A servo on a diving drone sets the pitch of a rotor through a rod, which is yours to design. At neutral, the two ball centres are 87 mm apart. Each ball sits in a bought plastic ball link: its shank ends 16 mm from the ball centre and has an M2 thread 8 mm deep. A 1.6 mm high jam nut locks each link. The length must be adjustable when the blades are set to zero. The servo can push or pull with 48 N when stalled at the end of its travel. The rod passes between two ribs 10 mm apart and works in pool water. Four will be made this year.

The rod is straight, so wire cut to length and threaded at both ends is all it takes.

The ball links leave 87 - 2 x 16 = 55 mm between their shanks. With 7 mm screwed into each, the rod is 69 mm long. The threads are 10 mm long, so 3 mm stay outside each shank for the jam nut and some adjustment.

The links' thread fixes 2 mm as the natural diameter, and buckling confirms it. Over 87 mm with pinned ends, steel wire carries π² x 193,000 x 0.785 / 87² = 198 N, against 48 N at stall. I choose 316 because the rod is always wet in use. It is blackened, and 0.25 mm chamfers start the threads.

The model, in CadQuery:

```python
"""Pushrod. M2 at both ends, for the ball links."""

import math

import cadquery as cq

PLATE_Y = 2
SERVO_X, SERVO_Z = -1.5, -29  # the middle of the servo's case
SERVO_L = 22.8
SERVO_AXIS = 6.1
HORN_R = 10
HORN_FACE = 15
SERVO_SHAFT_X = SERVO_X - SERVO_L / 2 + SERVO_AXIS
LEVER_Z = 58
LEVER_HALF = 24
LEVER_ARM_W = 3
BALL_STAND = 3
SHANK_L = 16
ROD_D = 2
ROD_IN = 7
ROD_CHAMFER = 0.25


def lever_place(lift, tilt):
    return cq.Location((0, 0, LEVER_Z + lift), (1, 0, 0), -tilt)


def at(place, *point):
    return (place * cq.Location(point)).toTuple()[0]


SERVO_PLACE = cq.Location(cq.Plane((SERVO_SHAFT_X, PLATE_Y, SERVO_Z), xDir=(-1, 0, 0), normal=(0, -1, 0)))
upper_ball = lambda lift, tilt: at(lever_place(lift, tilt), LEVER_ARM_W / 2 + BALL_STAND, -LEVER_HALF, 0)
lower_ball = lambda horn: at(
    SERVO_PLACE * cq.Location((0, 0, 0), (0, 0, 1), horn), -HORN_R, 0, HORN_FACE + BALL_STAND
)
ROD_L = round(math.dist(upper_ball(0, 0), lower_ball(0)) - 2 * (SHANK_L - ROD_IN))

rod = cq.Workplane("XY").circle(ROD_D / 2).extrude(ROD_L).edges("%CIRCLE").chamfer(ROD_CHAMFER)

result = rod
```
